Floor and side walls of a spectrophotometer's sample tray, which must hold a spill and swallow stray light. Positions are x/y in mm from the stud that holds the cuvettes' plate; heights are above the chassis it stands on.
- Two 1 mm end plates, 123 mm wide, close it tight at y -170 and 89.
- Chassis: M3 threads at 0/-178 and 0/97.
- Cuvettes' plate, 40 x 124 mm: an M4 stud at 0/0 and 3 mm pins at 0/-55 and 10/55, all flush underneath.
- A drain tube, 8 mm outside, at 0/-122.
- Lens cells and detector tubes seat on the outside at x ±62.5, y ±38, height 46. Each has an 18 mm nose and two M2 screws 15 mm to either side along y.
- Above, the housing's underside at height 110 carries 3 mm foam, to be squeezed by about a third.
- 50 ml spilled must not reach optics or electrics, even with the drain blocked.
- Wiped with 70% ethanol.
- 1,000 a year.

Liquid leaves only where there is a hole or a seam, so the tray has few of either. Floor and both sides are one U of 1 mm steel DC01, laser-cut and bent. The end plates and the drain tube are welded in, and then everything is painted matt black against stray light.

The fixing screws stand outside, on 40 mm wide ears that run 13 mm past each end. Inside, the floor opens only at the drain; the holes for the stud and pins are filled by the pressed-in parts.

With the drain blocked, 50 ml stands 50,000 / (123 x 257 - 40 x 124) = 1.9 mm deep. The lowest openings in the walls are the beams' 18.5 mm holes, which start nearly 36 mm above the floor. They leave 0.25 mm round the noses.

The walls are 108 mm high, so their rim presses the 3 mm foam down to 2 mm and closes the joint to light. The bends have an inside radius of one thickness.

The part in OpenSCAD (millimetres):

```openscad
// Chamber. A tight tray: its screws stand on ears outside, and its floor opens only into the drain.
// The stud for the cuvettes' plate stands at y = BEAM_MID, so each y here is 28 less than one measured from the stud; only those in DOWELS are measured from it.

$fn = 96;
eps = 0.01;

THIN = 1;
CLEAR_2 = 2.4;
RIM_Z = 50;
CHASSIS_T = 3;
DECK = RIM_Z + CHASSIS_T;
BEAM_Z = 99;
BEAMS = [-66, 10];
BEAM_MID = (BEAMS[0] + BEAMS[1]) / 2;
CHAMBER_W = 125;
CHAMBER_FRONT = -198;
CHAMBER_BACK = 61;
CHAMBER_H = 108;
CHAMBER_L = CHAMBER_BACK - CHAMBER_FRONT;
CHAMBER_Y = (CHAMBER_FRONT + CHAMBER_BACK) / 2;
CHAMBER_EAR = 13;
CHAMBER_SCREWS = [[0, CHAMBER_FRONT - 8], [0, CHAMBER_BACK + 8]];
DRAIN_Y = -150;
DRAIN_D = 8;
PORT_D = 18;
PORT_PITCH = 30;
DOWELS = [[0, -55], [10, 55]];

// [diameter, points]
CHAMBER_SEATS = [
    [4, [[0, BEAM_MID]]],
    [3, [for (p = DOWELS) [p[0], p[1] + BEAM_MID]]]
];

module rounded_rectangle(width, length, r) {
    offset(r = r) square([width - 2 * r, length - 2 * r], center = true);
}

// A hole pattern through the floor.
module bore(d, at) {
    for (p = at)
        translate([p[0], p[1], -eps]) cylinder(d = d, h = THIN + 2 * eps);
}

// A hole through both side walls.
module bore_along_x(d, y, z) {
    translate([0, y, z]) rotate([0, 90, 0])
        cylinder(d = d, h = 2 * CHAMBER_W, center = true);
}

// A section with round bottom corners and a flat top.
module trough(width, bottom, top, r) {
    hull() {
        for (s = [-1, 1])
            translate([s * (width / 2 - r), bottom + r]) circle(r);
        translate([-width / 2, bottom + r]) square([width, top - bottom - r]);
    }
}

// A strip of sheet, with an inside radius of one thickness.
module bent(width, height, t, length) {
    rotate([90, 0, 0])
        linear_extrude(length, center = true)
            difference() {
                trough(width, 0, height, 2 * t);
                trough(width - 2 * t, t, height + 1, t);
            }
}

module chamber() {
    difference() {
        translate([0, CHAMBER_Y, 0]) union() {
            bent(CHAMBER_W, CHAMBER_H, THIN, CHAMBER_L);
            linear_extrude(THIN)
                rounded_rectangle(40, CHAMBER_L + 2 * CHAMBER_EAR, 3);
        }
        for (y = BEAMS) {
            bore_along_x(PORT_D + 0.5, y, BEAM_Z - DECK);
            for (s = [-1, 1])
                bore_along_x(CLEAR_2, y + s * PORT_PITCH / 2, BEAM_Z - DECK);
        }
        bore(3.8, CHAMBER_SCREWS);
        bore(DRAIN_D, [[0, DRAIN_Y]]);
        for (seat = CHAMBER_SEATS)
            bore(seat[0], seat[1]);
    }
}

chamber();
```
